Base housing of a 3.4 kg instrument, 3,000 a year, splashed with ethanol and bleach. Millimetres: y forward, z above bench; u runs 37.5° downhill from y −22, z 161, w square to it. Screws enter from below.
- Deck joint: 190 x 260 from u 0, radius 13, w 24; bosses end at w 15.5, x ±87, u 26/132/238; 2.9 screws.
- Screen rail: hung from w 11; M4 at u 11, x 0/±71; space beneath free to u 26.
- Chassis: seats z 8; M3 at x/y −10/28, 48/28, ±18/132.
- Ballast, 2 x 0.42 kg: on z 5.5; M4 at x ±23/±53, y 154.5.
- Feet, 3 high, at ±27/12, ±66/31, ±69/150.
- Rear face, y 0.5 at z 3, leaning back 2°: socket opening 17.5 x 95.5 at x −16, z 59; 12 square snap-in hole at x 0, z 119.
- 20 N on the front edge; cooling air from below.

The deck closes the shell along a sloping joint, so I open the mould square to it. PC-ABS is tough enough for a large housing, and 3,000 a year pays for the tool. The rear face lies 39.5° off the pull. The socket opening and floor vents have flanks along the pull, so they need no slides. The snap-in hole must be square to its wall to hold all round, so it is milled afterwards. The vertical chassis and ballast holes are also cut later.

Walls are 2.5 mm. Four hollow cones lift the chassis to z 8 and take its screw heads inside. Their flanks lie 50° from vertical, more than the pull's 37.5°, so they release.

The screen rail hangs from the rear overhang. Four ribs, 1.6 mm thick and 9.5 mm high, stiffen the floor above it. At the deck screws a 2 mm floor takes the clamping, and 6.5 mm wells hide the heads.

The model, in build123d:

```python
"""Shell. The finished part's y and z are the brief's u and w; BENCH turns what is placed from the bench into that frame."""

import math
from functools import cache
from build123d import *

WALL = 2.5
DRAFT = 1
SLOPE_ANGLE, FOOT_H = 37.5, 3
SLOPE = Pos(0, -22, 161) * Rot(-SLOPE_ANGLE, 0, 0)
BENCH = SLOPE.inverse()
RIM_W, RIM_L, RIM_R, RIM_UNDER, RIM_TOP = 190, 260, 13, 11, 24
TUB_W, TUB_END, TUB_REAR, TUB_R, TUB_DRAFT = 163, 250, 17.5, 14, 2.5
LEAN, SPINE_Y, SPINE_W, SPINE_TOP = 2, 0.5, 65, 32
REAR = Pos(0, SPINE_Y, FOOT_H) * Rot(90 + LEAN, 0, 0)  # the spine's face: y up, z outward
BULGE_R, BULGE_DEPTH, FACET_Y, FACET_ANGLE = 79, 71.5, 111, 32
PORT_X, PORT_W, PORT_LOW, PORT_HIGH, RELIEF_Y, RELIEF_WINDOW = -16, 17.5, 8, 103.5, 116.5, (12, 12, 1.5)
DECK_SCREWS = [(side * 87, y) for side in (-1, 1) for y in (26, 132, 238)]
DECK_SEAT = 13.5
BALLAST_AT = [(-38, 154.5), (38, 154.5)]
BALLAST_PITCH = 30
BALLAST_SCREWS = [(x + side * BALLAST_PITCH / 2, y) for x, y in BALLAST_AT for side in (-1, 1)]
VENTS = [(x, y) for x in range(-64, -38, 6) for y in (58, 88, 118)]
LOWER_Y = 11
LOWER_SCREWS = (-71, 0, 71)
UPPER_Y = -15
SCREEN_X = -10
PIVOT_Z = 29
CARRIAGE = SLOPE * Pos(SCREEN_X, UPPER_Y, 0)
PIVOT = CARRIAGE * Pos(0, 0, PIVOT_Z)
TILT = 27
DISPLAY = PIVOT * Rot(SLOPE_ANGLE + 90 + TILT, 0, 0)
PAD_Y = 48.5
PAD_Z = 9
CHASSIS_Z = 8
CHASSIS_SCREWS = [(-10, 28), (48, 28), (-18, 132), (18, 132)]
MIN = (Align.CENTER, Align.CENTER, Align.MIN)
FLIP = Rot(180, 0, 0)


def tan(degrees):
    return math.tan(math.radians(degrees))


def block(size_x, size_y, z0, z1, at=(0, 0), radius=0, taper=DRAFT):
    """A block of that size at z0, which narrows toward z1."""
    with BuildPart() as part:
        with BuildSketch():
            RectangleRounded(size_x, size_y, radius) if radius else Rectangle(size_x, size_y)
        extrude(amount=abs(z1 - z0), taper=taper)
    return Pos(*at, z0) * Rot(180 * (z1 < z0), 0, 0) * part.part


def pin(d, z0, z1, at=(0, 0), taper=0):
    """A round of that size at z0, which narrows toward z1."""
    h = abs(z1 - z0)
    solid = Solid.make_cone(d / 2, d / 2 - h * tan(taper), h) if taper else Solid.make_cylinder(d / 2, h)
    return Pos(*at, z0) * Rot(180 * (z1 < z0), 0, 0) * solid


def window(wall, width, height, radius=1):
    """An opening of that clear size in a wall of shell or deck; its flanks follow the mould's pull."""
    pull = Plane(wall.inverse() * SLOPE).z_dir
    shift = pull.Y / pull.Z
    with BuildPart() as part:
        for z, more in ((0.5, 0.5), (-WALL - 0.5, 0)):
            with BuildSketch(Plane.XY.offset(z)), Locations((0, (z + WALL / 2) * shift)):
                RectangleRounded(width + more, height + abs(shift) * WALL + more, radius)
        loft()
    return BENCH * wall * part.part


def cut_out(size, over=1):
    """An opening square to a wall, so that what snaps into it holds all round."""
    return block(*size[:2], over, -WALL - over, radius=size[2], taper=0)


@cache
def tub(inset):
    """Tub, bulge and spine, that far under the skin."""
    floor = FOOT_H + inset
    upright = Plane(REAR * Rot(-90, 0, 0))
    with BuildPart() as part:
        with Locations(SLOPE):
            add(block(TUB_W - 2 * inset, 2 * (TUB_END - inset), RIM_TOP, -140, radius=TUB_R - inset, taper=TUB_DRAFT))
        split(bisect_by=Plane(REAR).offset(SPINE_Y - TUB_REAR - inset), keep=Keep.BOTTOM)
        split(bisect_by=Plane.XY.offset(floor))
        fillet(part.edges().filter_by(lambda e: e.length > 100 and e.center().Y < TUB_REAR + 5 and 40 < e.center().Z < 120), TUB_R - inset)
        with BuildPart():
            with BuildSketch(upright), Locations((0, BULGE_DEPTH)):
                Circle(BULGE_R - inset)
            extrude(amount=160, both=True)
            split(bisect_by=Plane.XY.offset(floor))
            split(bisect_by=Plane(REAR * Pos(0, FACET_Y, 0) * Rot(-FACET_ANGLE, 0, 0)).offset(-inset), keep=Keep.BOTTOM)
            split(bisect_by=Plane(REAR).offset(-TUB_REAR - 5))
        with BuildPart() as spine:
            add(SLOPE * block(SPINE_W - 2 * inset, 60, RIM_UNDER + 3, -35, at=(0, SPINE_TOP + inset + 30)))
            split(bisect_by=Plane(REAR).offset(-inset), keep=Keep.BOTTOM)
            fillet(spine.edges().filter_by(lambda e: e.center().Z > 110 and e.center().Y < 8), 2 - inset * 0.6)
        split(bisect_by=Plane(REAR).offset(-inset), keep=Keep.BOTTOM)
        fillet(part.faces().sort_by(Axis.Z)[0].edges(), 3 - inset)
        with Locations(*[(x, y, floor) for x, y in CHASSIS_SCREWS]):  # dimples, which the chassis stands on
            Cone(7 + inset * 0.4, 4 + inset * 0.4, CHASSIS_Z - FOOT_H - WALL, align=MIN, mode=Mode.SUBTRACT)
    return BENCH * part.part


def rim(inset):
    return block(RIM_W - 2 * inset, RIM_L - 2 * inset, RIM_TOP, RIM_UNDER + inset, (0, RIM_L / 2), RIM_R - inset)


@cache
def shell_room():
    with BuildPart() as room:
        add([tub(WALL), rim(WALL)])
        for x, y in DECK_SCREWS:
            add(block(11, 10, RIM_UNDER, DECK_SEAT + 2, (x + math.copysign(1, x), y), 1.5), mode=Mode.SUBTRACT)
        for x in (-63, -50, 50, 63):  # ribs over the rail
            add(block(1.6, 34, RIM_UNDER + 1, RIM_TOP - 1, (x, 18)), mode=Mode.SUBTRACT)
    return room.part


@cache
def shell_moulding():
    with BuildPart() as shell:
        add([tub(0), rim(0)])
        add(shell_room(), mode=Mode.SUBTRACT)
        for at in DECK_SCREWS:
            add([pin(6.5, RIM_UNDER, DECK_SEAT, at, DRAFT), pin(3.3, DECK_SEAT, DECK_SEAT + 2, at)], mode=Mode.SUBTRACT)
        add([pin(4.5, RIM_UNDER, RIM_UNDER + WALL, (x, LOWER_Y)) for x in LOWER_SCREWS], mode=Mode.SUBTRACT)
        add(window(REAR * Pos(PORT_X, (PORT_LOW + PORT_HIGH) / 2, 0), PORT_W, PORT_HIGH - PORT_LOW), mode=Mode.SUBTRACT)
        add([window(Pos(x, y, FOOT_H) * FLIP, 2.5, 20) for x, y in VENTS], mode=Mode.SUBTRACT)
    return shell.part


RELIEFS = [REAR * Pos(0, RELIEF_Y, 0), DISPLAY * Pos(0, PAD_Y, PAD_Z)]

with BuildPart() as shell:
    add(shell_moulding())
    add(BENCH * RELIEFS[0] * cut_out(RELIEF_WINDOW), mode=Mode.SUBTRACT)
    add([BENCH * pin(3.4, FOOT_H, CHASSIS_Z, at) for at in CHASSIS_SCREWS], mode=Mode.SUBTRACT)
    add([BENCH * pin(4.5, FOOT_H, FOOT_H + WALL, at) for at in BALLAST_SCREWS], mode=Mode.SUBTRACT)

result = shell.part
```
